Two upright posts carry the spray pipe of a greenhouse boom. This member ties them together low down and carries the dosing gear, about 4 kg with water.

Datum is the middle of its length. The posts' inner faces are at ±457.5 mm, and a 3 mm clamp plate will be welded to each end of the member. Two vertical bars, 25 x 15 mm, come down onto its top at ±143 mm and are welded there, flush front and back. M6 bolts pass through from front to back: at -70 and -10 mm for the injector's bracket, and at -118 and +88 mm for pipe clips. Wet air and fertiliser. We build 300 a year.

The posts are 915 mm apart, and two 3 mm plates leave 909 mm. The member is a sawn 40 x 15 x 1.5 mm stainless tube. Its 15 mm depth matches the bars above, so the faces lie flush for welding and for flat brackets.

Standing on edge, it hardly notices the dosing gear. A 40 N load midway between the bars gives 40 x 286 / 4 = 2.9 N m, about 2 MPa.

The real risk is crushing, since an M6 bolt tightened across a 1.5 mm wall would dent it. The four bolt positions are therefore drilled 10.2 mm through both walls, to take 10 mm spacer sleeves welded in flush. Each hole leaves about 15 mm of wall above and below. A jig holds the hole spacing, and the tube is passivated after welding.

The part in CadQuery (millimetres):

```python
"""Lower bar."""

import cadquery as cq

SIDES = (-1, 1)
TUBE, TUBE_WALL, TUBE_R = 25, 1.5, 3
PLATE_T = 3
SLEEVE_HOLE = 10.2
POST_X = 470
BEAM_L = 2 * (POST_X - TUBE / 2 - PLATE_T)
BAR_H = 40
BAR_W = 15
INJECTOR_X = -40
BRACKET_PITCH = 60
CLIP_XS = (-118, 88)


def box_tube(w, h, length):
    """Rectangular tube along z, about its middle."""
    outer = cq.Workplane("XY").box(w, h, length).edges("|Z").fillet(TUBE_R)
    inner = (
        cq.Workplane("XY")
        .box(w - 2 * TUBE_WALL, h - 2 * TUBE_WALL, length)
        .edges("|Z")
        .fillet(TUBE_R - TUBE_WALL)
    )
    return outer.cut(inner)


def across(depth, zs, d):
    """Holes through both walls of a tube, along y."""
    return (
        cq.Workplane("XZ")
        .pushPoints([(0, z) for z in zs])
        .circle(d / 2)
        .extrude(depth / 2, both=True)
    )


HOLE_ZS = [*CLIP_XS, *(INJECTOR_X + s * BRACKET_PITCH / 2 for s in SIDES)]

result = box_tube(BAR_H, BAR_W, BEAM_L).cut(across(BAR_W, HOLE_ZS, SLEEVE_HOLE))
```
